- Closes the top of a 150 bar damper in a prosthetic knee, and guides and seals its 8 mm rod.
- Datum: the cylinder's top face.
- Cylinder: M27 × 1, 7 mm deep, then a 26 mm run-out to 8.6 mm below the face, and a lead-in at 20° to the axis, down to a 25 mm bore that begins 10 mm below the face. An oil port opens into the bore 14 to 16 mm below the face and must stay free.
- The piston rises to 17.4 mm below the face. The rod's eye comes down to 4.0 mm above it.
- A plug in the top face begins 15 mm from the axis.
- Seals to house: O-ring 22 × 1.5; U-cup 8 × 12 × 3, kept by a pressed ring 14 × 1.5; split guide ring 8 × 11 × 2.9; cased wiper 14 mm across, 3.5 mm case, 5 mm overall.
- Tightened by pin spanner. Yearly: 1,500.

At 150 bar the oil lifts the gland with 15 MPa × 441 mm² = 6.6 kN. Over 4.9 mm of M27 thread, whose ridges shear over about 300 mm², that is only 22 MPa, so 7075 is ample. All but the spanner holes is round about the rod, which makes it a turned part.

From the bottom up, the rod's bore takes the pressed ring, the U-cup, the guide ring and the wiper. The U-cup's housing is open below, so the seal slides in uncut, and oil pressure presses it away from its ring. The wiper's case sits 3.5 mm deep in the top. Its lip ends 3 mm above the cylinder, 1 mm short of the rod's eye.

Outside, the O-ring's groove leaves 1.32 mm for the 1.5 mm cord, a squeeze of 12%. Below it the nose shrinks to 18 mm, which keeps the oil port open. The gland ends 1.7 mm above the piston's highest place.

The flange is 29.2 mm across and clears the plug. Two 2.5 mm holes take the spanner.

CAD program (build123d, mm):

```python
"""Gland. z points up along the rod, and the cylinder's top face lies at z = 108 (BLOCK_TOP)."""

import math
from build123d import *

ROD_D = 8
LEAD_ANGLE = 20
BLOCK_TOP = 108
GLAND_THREAD_D, GLAND_THREAD_L, GLAND_PILOT_D, GLAND_LOW, GLAND_FLANGE_T = 27, 7, 25, 92.3, 1.5
TOP_PORT_Z = 93
GROOVE_W = 2
GROOVE_DEPTH = 1.32


def tand(a):
    return math.tan(math.radians(a))


SIDES = (-1, 1)  # of the rod, for the two spanner holes
HIGH = (Align.CENTER, Align.CENTER, Align.MAX)


def strokes(points, closed=True):
    """Lines and arcs through points: (u, v), (u, v, corner radius), or (u, v, 0, R) if it is reached by an arc (R > 0 turns left). Each stroke is (from, to, R), with R = 0 for a line."""
    count, ends = len(points), []
    for k, p in enumerate(points):
        here = Vector(p[0], p[1])
        if len(p) == 3 and p[2] and (closed or 0 < k < count - 1):
            a, b = (here - Vector(*points[k - 1][:2])).normalized(), (Vector(*points[(k + 1) % count][:2]) - here).normalized()
            turn = math.atan2(a.cross(b).Z, a.dot(b))
            back = p[2] * math.tan(abs(turn) / 2)
            ends += [(here - a * back, 0), (here + b * back, math.copysign(p[2], turn))]
        else:
            ends.append((here, p[3] if len(p) == 4 else 0))
    pairs = zip(ends, ends[1:] + ends[:closed])
    return [((a.X, a.Y), (b.X, b.Y), r) for (a, _), (b, r) in pairs if (b - a).length > 1e-6]


def outline(points, plane=Plane.XY):
    with BuildSketch(plane) as sketch:
        with BuildLine():
            for a, b, r in strokes(points):
                RadiusArc(a, b, -r) if r else Line(a, b)
        make_face()
    return sketch.sketch


def half_section(points):
    return outline(points, Plane.XZ)


def groove(r, root, z, width=GROOVE_W):
    return [(r, z - width / 2), (root, z - width / 2), (root, z + width / 2), (r, z + width / 2)]


def lead_in(large, small, z, way=-1):
    """The half section of a seal's lead-in, from its mouth at z on to the bore."""
    return [(large / 2, z), (small / 2, z + way * (large - small) / 2 / tand(LEAD_ANGLE))]


GLAND_TOP, GLAND_SEAL_Z, PILOT_R, ROD_HOLE_R = BLOCK_TOP + GLAND_FLANGE_T, 96.6, GLAND_PILOT_D / 2 - 0.03, ROD_D / 2 + 0.1
RETAINER_D = 14
RETAINER_T = 1.5
U_CUP, U_CUP_PLAY, WIPER = (12, 3), 0.5, (14, 3.5, 5)  # outside and height; the wiper's case is pressed into the top, and its lip stands clear above it
U_CUP_TOP, ROD_GUIDE = GLAND_LOW + RETAINER_T + U_CUP[1] + U_CUP_PLAY, (101.6, 3, 5.5)  # the guide's groove: middle, width and radius
GLAND = [(RETAINER_D / 2, GLAND_LOW), (9, GLAND_LOW), (9, TOP_PORT_Z + 1.3), (PILOT_R - 0.3, TOP_PORT_Z + 1.3), (PILOT_R, TOP_PORT_Z + 1.6), *groove(PILOT_R, GLAND_PILOT_D / 2 - GROOVE_DEPTH, GLAND_SEAL_Z),
         (PILOT_R, BLOCK_TOP - GLAND_THREAD_L - 0.5), (GLAND_THREAD_D / 2, BLOCK_TOP - GLAND_THREAD_L + 0.5), *groove(GLAND_THREAD_D / 2, GLAND_THREAD_D / 2 - 0.8, BLOCK_TOP - 0.8, 1.6)[:3], (14.6, BLOCK_TOP),
         (14.6, GLAND_TOP - 0.4), (14.2, GLAND_TOP), *lead_in(WIPER[0] + 0.4, WIPER[0], GLAND_TOP), (WIPER[0] / 2, GLAND_TOP - WIPER[1]), (ROD_HOLE_R, GLAND_TOP - WIPER[1]),
         *groove(ROD_HOLE_R, ROD_GUIDE[2], *ROD_GUIDE[:2])[::-1], (ROD_HOLE_R, U_CUP_TOP), (U_CUP[0] / 2, U_CUP_TOP), *lead_in(U_CUP[0] + 0.4, U_CUP[0], GLAND_LOW + RETAINER_T, 1)[::-1], (RETAINER_D / 2, GLAND_LOW + RETAINER_T)]
SPANNER_PITCH, SPANNER_D = 20, 2.5

with BuildPart() as part:
    revolve(half_section(GLAND), Axis.Z)
    with Locations(*[(0, way * SPANNER_PITCH / 2, GLAND_TOP) for way in SIDES]):
        Cylinder(SPANNER_D / 2, 3, align=HIGH, mode=Mode.SUBTRACT)

result = part.part
```
